- Joins a leg to a skid under a drone. Datum: where the two tubes' axes cross, at right angles.
- Skid: tube, 16 mm outside, running through. A 3.4 mm hole crosses it at the datum, square to both axes.
- Leg: tube, 16 x 0.8 mm, whose end is reamed to 14.6 mm inside, 24 mm deep, and stops 10.5 mm from the skid's axis. A 3.4 mm hole crosses it at 18 mm, parallel to the skid.
- The leg leans 22° from upright. Flat ground lies 16.5 mm under the skid's axis, and the landing gear sags by about 4 mm.
- Loads: 112.5 N up the leg at landing; allow 8 N m of fore-and-aft bending in the leg when the skid drags.
- Wet grass, gravel, sun.
- 200 a year.

Two crossing bores with walls around them are awkward to mill, and 200 a year are too few for a mould. Sintered PA12 makes the part whole. It is built lying on its side, so that the layers run along both tubes.

Both bores are 16.3 mm, for bonding, and each joint also has a bolt. The leg's socket is 26 mm deep and 22.5 mm across at its root, a 3.1 mm wall that tapers toward the mouth. At the bolt's hole 8 N m gives about 13 MPa; I allow 24 MPa, half of the material's strength. A post inside the leg keeps the bolt from squashing its thin wall.

Along the skid the tee's body is 55 mm long. Its underside is only 10.2 mm below the skid's axis and is bevelled at both sides, so that at a lean of 22° it still clears the ground by 5.2 mm.

CAD program (CadQuery, mm):

```python
"""Tee. The skid runs along Y, the strut along Z; both are bonded in and bolted. Origin where their axes meet."""

import cadquery as cq

m3_clear = 3.2
lead_in = 0.5
print_play = 0.5
tee_length = 55
tee_width = 23
tee_bore = 16.3
tee_sole = 10
tee_depth = 10.2  # under the skid's axis
tee_flank = 5  # under the skid's axis, where the bevels of the sole begin
tee_ledge = 3.5
tee_top = 11
tee_top_width = 21.5
tee_nib = (6, 5)  # width and length of the point under the skid
tee_rib = (2, 4)  # and of the rib above it
socket_d = 22.5
socket_mouth_d = 19.5
socket_post = (14.2, 8, 12.5)  # backs the strut's wall under the bolt: across, thick and high
socket_floor = 10.5
socket_waist = 23  # where the taper begins
socket_top = 36.5
socket_bolt = 18
socket_pad_d = 8

bore, end = tee_bore / 2, tee_length / 2
post_d, post_thickness, post_height = socket_post
half = [(tee_sole / 2, -tee_depth), (tee_width / 2, -tee_flank), (tee_width / 2, tee_ledge), (tee_top_width / 2, tee_ledge), (tee_top_width / 2, tee_top)]
tee = cq.Workplane("XZ").polyline(half + [(-x, z) for x, z in reversed(half)]).close().extrude(end, both=True)

# A point below the skid and a rib above it, on the +Y end
nib = (
    cq.Workplane("XY", origin=(0, 0, -tee_depth))
    .polyline([(-tee_nib[0] / 2, end), (tee_nib[0] / 2, end), (0, end + tee_nib[1])])
    .close()
    .extrude(tee_depth)
)
rib = cq.Workplane("XY", origin=(0, end, 0)).box(*tee_rib, tee_depth, centered=(True, False, False))
tee = tee.union(nib).union(rib)

# The socket, thickest at its root
socket = (
    cq.Workplane("XZ")
    .polyline([(0, 0), (socket_d / 2, 0), (socket_d / 2, socket_waist), (socket_mouth_d / 2, socket_top), (0, socket_top)])
    .close()
    .revolve(360, (0, 0), (0, 1))
)
pad = cq.Workplane("XZ", origin=(0, 0, socket_bolt)).circle(socket_pad_d / 2).extrude(tee_width / 2, both=True)
tee = (
    tee.union(socket)
    .union(pad)
    .copyWorkplane(cq.Workplane("XY", origin=(0, 0, socket_top)))
    .cskHole(2 * bore, 2 * (bore + lead_in), 90, socket_top - socket_floor)
)
post = (
    cq.Workplane("XY", origin=(0, 0, socket_floor))
    .circle(post_d / 2)
    .extrude(post_height)
    .intersect(
        cq.Workplane("XY", origin=(0, 0, socket_floor))
        .box(post_thickness, post_d + 1, post_height, centered=(True, True, False))
    )
    .faces(">Z")
    .edges()
    .chamfer(lead_in)
)
tee = tee.union(post)

# The skid's bore, and the holes for both bolts
tee = (
    tee.copyWorkplane(cq.Workplane("XZ", origin=(0, -end, 0)))
    .cskHole(2 * bore, 2 * (bore + lead_in), 90, tee_length + tee_nib[1])
)
for plane, height in (("YZ", 0), ("XZ", socket_bolt)):
    bolt = cq.Workplane(plane, origin=(0, 0, height)).circle((m3_clear + print_play) / 2).extrude(tee_length, both=True)
    tee = tee.cut(bolt)

result = tee
```
